- Platform that carries a laser scanner on three levelling legs.
- Datum: plane of the legs' ball centres, and the scanner's axis. Balls (28 mm) lie on a 290 radius at 60°, 180° and 300°.
- Each ball sits between a bronze seat reaching 5 below its centre and a cup reaching 12 above, both 34.4 across. A plug threaded M36 × 1.5 clamps them from above. The 10 mm ball neck swings up to 45°.
- Scanner seat: 39 above datum, flat over a 78 radius. A 5/8"-11 screw comes up from below and reaches 14 above the seat; a circlip 13 under the seat keeps it captive.
- Below: a level sensor 44 × 40 × 24 at radius 125 towards 300°, two M4 screws 52 apart; an M20 × 1.5 cable gland 100 from the axis at 90°.
- Loads: 15 kg, 250 N sideways. Outdoors.
- Five a year.

The weight is small: 50 N per leg at 290 mm is about 15 N m. What matters is a stiff, flat seat and three accurate sockets, so the plate is milled from 6061.

It is 50 thick. That depth holds seat, cup and 26 mm of thread for the plug, all cut from above. Each seat rests on a 2.5 mm lip with a 31 mm hole. Below the lip the hole opens to 46, so the neck clears it at 45°. Bosses of 65 leave 14.5 mm of wall round the thread.

The outline is a triangle with its sides 162 from the axis. Three pockets from below leave an 8 mm skin, a 6 mm rim and 6 mm ribs meeting at the centre. The sensor and the gland fit into the pockets, out of the rain.

A well, 26 across and 28 deep, gives access to the screw's circlip from above. It also lets the unscrewed screw drop 15, clear of the scanner.

CAD program (CadQuery, mm):

```python
"""Top plate. z runs up from its underside, which lies 11 below the plane of the ball centres."""

import math
import cadquery as cq

SIDES = (-1, 1)  # left, right
LEG_ANGLES, LEG_R, PIN_Z = (180, 300, 60), 290, 485  # front, left, right
LEG_L = 750
FINE = 1.5  # pitch of the fine threads
BALL_Z = PIN_Z + LEG_L
TOP_Z0, TOP_T, TOP_SIDE, TOP_BOSS_D, TOP_BLEND = 1224, 50, 162, 65, 12
TOP_SKIN, TOP_WALL, TOP_POCKET_R = 8, 6, 12  # pocketed from below
SOCKET_THREAD = 36
SOCKET_TAPPED = 26
SEAT_T = 5
SEAT_HOLE_D = 16.5
LIP_D = 31
LIP_T = 2.5
LIP_ROOM_D = 46
SEAT_WELL_D = 26
SEAT_WELL = 28
TILT_R = 125
TILT_W = 40
TILT_THREAD = 4
LEAD_GLAND_AT = (0, 100)  # a split gland in the plate's skin grips the scanner's two leads
LEAD_GLAND_D = 20
EAR = 12


def polar(r, angle):
    return r * math.cos(math.radians(angle)), r * math.sin(math.radians(angle))


LEG_POINTS = [polar(LEG_R, a) for a in LEG_ANGLES]


def top_plate_outline():
    """Three straight sides, blended into a round boss at each leg."""
    boss_r = TOP_BOSS_D / 2
    # distances out from the plate's centre, square to a side, and along that side toward a leg
    boss_out, boss_along = polar(LEG_R, 60)
    blend_out = TOP_SIDE + TOP_BLEND
    blend_along = boss_along - math.sqrt((boss_r + TOP_BLEND) ** 2 - (blend_out - boss_out) ** 2)
    share = boss_r / (boss_r + TOP_BLEND)
    on_boss = (boss_out + share * (blend_out - boss_out), boss_along + share * (blend_along - boss_along))
    on_side = (TOP_SIDE, blend_along)

    # the same points by radius and by angle from the leg
    side_r, side_a = math.hypot(*on_side), 60 - math.degrees(math.atan2(on_side[1], on_side[0]))
    joint_r, joint_a = math.hypot(*on_boss), 60 - math.degrees(math.atan2(on_boss[1], on_boss[0]))

    outline = cq.Workplane("XY").moveTo(*polar(side_r, LEG_ANGLES[-1] + side_a))
    for a in LEG_ANGLES:
        outline = (
            outline.lineTo(*polar(side_r, a - side_a))
            .tangentArcPoint(polar(joint_r, a - joint_a), relative=False)
            .threePointArc(polar(LEG_R + boss_r, a), polar(joint_r, a + joint_a))
            .tangentArcPoint(polar(side_r, a + side_a), relative=False)
        )
    return outline.close()


def top_plate_pockets():
    """One toward each corner, between ribs that meet in the seat's hub."""
    inner, rib, hub, tip = TOP_SIDE - TOP_WALL, TOP_WALL / 2, 26, LEG_R - 50
    sin, cos = math.sin(math.radians(60)), math.cos(math.radians(60))
    half = [(hub, (hub * sin - rib) / cos), (inner * cos + rib * sin, inner * sin - rib * cos), (tip, (inner - tip * cos) / sin)]
    pocket = (
        cq.Workplane("XY")
        .polyline([(x, -y) for x, y in half] + half[::-1])
        .close()
        .extrude(TOP_T - TOP_SKIN)
        .edges("|Z")
        .fillet(TOP_POCKET_R)
    )
    return [pocket.rotate((0, 0, 0), (0, 0, 1), a) for a in LEG_ANGLES]


SEAT_FLOOR = BALL_Z - SEAT_T - TOP_Z0
TILT_BOLTS = [(TILT_R, s * (TILT_W + EAR) / 2) for s in SIDES]  # before the turn to the left leg


def make_top_plate():
    plate = top_plate_outline().extrude(TOP_T)
    for pocket in top_plate_pockets():
        plate = plate.cut(pocket)

    # sockets, seat, leads and tilt bolts
    plate = (
        plate.faces(">Z")
        .workplane(origin=(0, 0, 0))
        .pushPoints(LEG_POINTS)
        .cboreHole(SOCKET_THREAD - FINE, SOCKET_THREAD, SOCKET_TAPPED, TOP_T - SEAT_FLOOR)
        .pushPoints([(0, 0)])
        .cboreHole(SEAT_HOLE_D, SEAT_WELL_D, SEAT_WELL)
        .pushPoints([LEAD_GLAND_AT])
        .hole(LEAD_GLAND_D, TOP_SKIN)
        .transformed(rotate=(0, 0, LEG_ANGLES[1]))
        .pushPoints(TILT_BOLTS)
        .hole(TILT_THREAD, TOP_SKIN)
    )

    # lips under the sockets
    return (
        plate.faces("<Z")
        .workplane(origin=(0, 0, 0))
        .pushPoints(LEG_POINTS)
        .cboreHole(LIP_D, LIP_ROOM_D, SEAT_FLOOR - LIP_T, SEAT_FLOOR)
    )


result = make_top_plate()
```
